Staff reset a tripped breaker by pushing this part with a finger, at worst with 100 N. It goes onto the breaker's plunger, whose head is 8.6 mm across and 2 mm thick on a 4 mm stem, after the panel nut has been tightened over that head. With the outer face of the panel as datum, the head's front lies at 6.3 mm when set, moves in by 0.5 mm during a reset, and comes out by 4 mm on a trip. The nut is 13 mm across and 2.5 mm thick and must not be touched. Up to 15 mm of width is free. The air is dry, at -5 to 45 °C. Each unit has six, which makes 24,000 a year.

The cap must snap over a rigid head, so its skirt has to give. Unfilled PA6 V0 does this better than a glass-filled grade, and it moulds in a simple two-plate tool.

It is 11.5 mm across and 3.7 mm high, with a wall of 0.8 mm. Three narrow ribs inside centre the head. Each ends in a nub that stands 0.25 mm in behind it. With three nubs instead of a full ring, the skirt can flex on the plunger: it moves out at the nubs and in between them, where it has 0.6 mm of room round the head. The mould's core fills that room, so when the cap is stripped off it the skirt must stretch instead, by up to 0.25 mm on its mean radius of 5.35 mm, or 4.7%. Unfilled PA6 bears this while it is still warm. I estimate 30 N to snap it on, to be tested.

A finger's push goes straight from the cap's roof into the head: 100 / 58 mm² = 1.7 MPa, so the nubs carry none of it. With the plunger fully in, the rim stands 2.9 mm from the panel and clears the nut by 0.4 mm.

CAD program (CadQuery, mm):

```python
"""Button cap. Three nubs on its thin skirt spring in behind the plunger's head, under a push of about 30 N.

The rim lies on z = 0, which is 3.4 mm in front of the panel's outer face when the breaker is set; +z points out of the panel.
"""

import cadquery as cq

DRAFT, ROOT_R = 0.5, 0.4  # the walls have twice this draft, in degrees, and the ribs none; radius inside, where the skirt meets the roof
BUTTON_D, BUTTON_H = 8.6, 2  # the plunger's own head, which passes the hole and the nut
CAP_D, CAP_H, CAP_EDGE = 11.5, 3.7, 0.6
CAP_WALL = 0.8
CAP_NUB = 0.25
CAP_NUB_W = 0.8

head, skirt, depth = BUTTON_D / 2, CAP_D / 2 - CAP_WALL / 2, CAP_H - CAP_WALL
cap = (
    cq.Workplane("XY")
    .circle(CAP_D / 2)
    .extrude(CAP_H, taper=2 * DRAFT)
    .faces(">Z")
    .edges()
    .fillet(CAP_EDGE)
)
hollow = cq.Workplane("XY").circle(CAP_D / 2 - CAP_WALL).extrude(depth, taper=2 * DRAFT)
cap = cap.cut(hollow)
cap = cap.edges(cq.selectors.NearestToPointSelector((0, 0, depth))).fillet(ROOT_R)

nub = (
    cq.Workplane("XZ")
    .polyline([
        (head, 0), (skirt, 0), (skirt, depth), (head, depth), (head, depth - BUTTON_H),
        (head - CAP_NUB, depth - BUTTON_H - CAP_NUB),
    ])
    .close()
    .extrude(CAP_NUB_W / 2, both=True)
)
for turn in range(0, 360, 120):
    cap = cap.union(nub.rotate((0, 0, 0), (0, 0, 1), turn))

result = cap
```
